We need the plate that carries a field robot's switches and sockets. It lies on a sloping face of 2 mm sheet, 253 mm high, 660 mm wide at the top and 360 at the bottom. That face has an opening 189 mm high, starting 32 mm below the top edge, 548 mm wide at its top and 324 at its bottom. M4 nuts sit behind the face 20 mm below its top edge, at the middle and 270 mm to each side, and 233 mm below it, at the middle and 160 mm to each side.

To be carried:
- eight devices with 22 mm barrels, faces up to 42 mm, nuts 27 mm across flats: two push buttons, two key switches, main switch, two data sockets, charging socket
- nine with M12 barrels: four sockets, two lamps, three aerials whose rods fold up the slope 30 mm above the plate
- a sealed 44 mm sounder, bonded behind

Rain and dust; gloved hands. Ten a year.

A flat plate is enough: 2 mm 5052-H32, laser cut and powder coated. It follows the face's taper 8 mm inside its edges, so it overlaps the opening by 24 mm all round. That leaves a full border for sealant, with the six 4.5 mm screw holes in the middle of it.

The devices stand in three rows, 77, 126 and 172 mm below the face's top edge. Even the largest faces, 40 and 42 mm high, then leave 8 mm between the upper two rows. Holes are 22.3 mm for the large barrels and 12.2 mm for M12.

The aerials stand in the top row, so their rods fold over no other device. Both push buttons sit at one end of that row, clear of the rods, where a gloved finger finds them.

One key switch and the two data sockets stand in the middle row, below the aerials. The other way round, folded rods would pass 7 and 6 mm beside the middles of the data sockets, so no plug would go in, and 17 mm beside that of the key switch, too close for a gloved hand.

The sounder speaks through seven 4 mm holes, one in the middle and six on a 28 mm circle.

The part in CadQuery (millimetres):

```python
"""Panel."""

from math import acos, cos, degrees, radians, sqrt
import cadquery as cq

CLEAR = {3: 3.4, 4: 4.5, 5: 5.5, 6: 6.6, 8: 9.0, 10: 11.0}  # ISO 273, medium
CREASE_Z = 610
BAND_Z = 743
BAND_X = 435
BAND_Y = 330
NOSE_X = 650
NOSE_Y = 180
PANEL_SLOPE = degrees(acos((NOSE_X - BAND_X) / sqrt((NOSE_X - BAND_X) ** 2 + (BAND_Z - CREASE_Z) ** 2)))
PANEL_RUN = (NOSE_X - BAND_X) / cos(radians(PANEL_SLOPE))
PANEL_T, PANEL_MARGIN = 2, 8
PANEL_ROWS = (77, 126, 172)  # down the slope
PANEL_SCREWS = [(20, -270), (20, 0), (20, 270), (PANEL_RUN - 20, -160), (PANEL_RUN - 20, 0), (PANEL_RUN - 20, 160)]
BIG_HOLE, SMALL_HOLE = 22.3, 12.2  # IEC 60947-5-1 for the 22 mm devices
PANEL_DEVICES = [  # piece, row, place across, thread; the aerials fold up the slope, so no device stands above them
    ("Push button", 0, 197, 22), ("Push button", 0, 131, 22), ("Aerial", 0, 30, 12), ("Aerial", 0, -35, 12), ("Aerial", 0, -100, 12),
    ("Key switch", 1, 47, 22), ("Data socket", 1, -42, 22), ("Data socket", 1, -106, 22), ("Charge socket", 1, -166, 22),
    ("Key switch", 2, 163, 22), ("Main switch", 2, 110, 22), *[("Power socket", 2, y, 12) for y in (40, 0, -40, -80)], ("Signal lamp", 2, -120, 12), ("Signal lamp", 2, -160, 12),
]
SOUNDER_AT, SOUNDER_PCD, SOUNDER_HOLE = (PANEL_ROWS[0], -179), 28, 4


def panel_outline(margin):
    flare = (BAND_Y - NOSE_Y) / PANEL_RUN
    side = margin * sqrt(1 + flare**2)
    half = [(margin, BAND_Y - side - flare * margin), (PANEL_RUN - margin, NOSE_Y - side + flare * margin)]
    return [*half, *[(u, -v) for u, v in half[::-1]]]


def device_places(thread):
    return [(PANEL_ROWS[row], -across) for _, row, across, m in PANEL_DEVICES if m == thread]


result = (
    cq.Workplane("XY")
    .polyline(panel_outline(PANEL_MARGIN))
    .close()
    .extrude(PANEL_T)
    .edges("|Z")
    .fillet(3)
    .faces(">Z")
    .workplane(origin=(0, 0, 0))
    .pushPoints(PANEL_SCREWS)
    .hole(CLEAR[4])
    .pushPoints(device_places(22))
    .hole(BIG_HOLE)
    .pushPoints(device_places(12))
    .hole(SMALL_HOLE)
    .center(SOUNDER_AT[0], -SOUNDER_AT[1])
    .pushPoints([(0, 0)])
    .hole(SOUNDER_HOLE)
    .polarArray(SOUNDER_PCD / 2, 0, 360, 6)
    .hole(SOUNDER_HOLE)
)
```
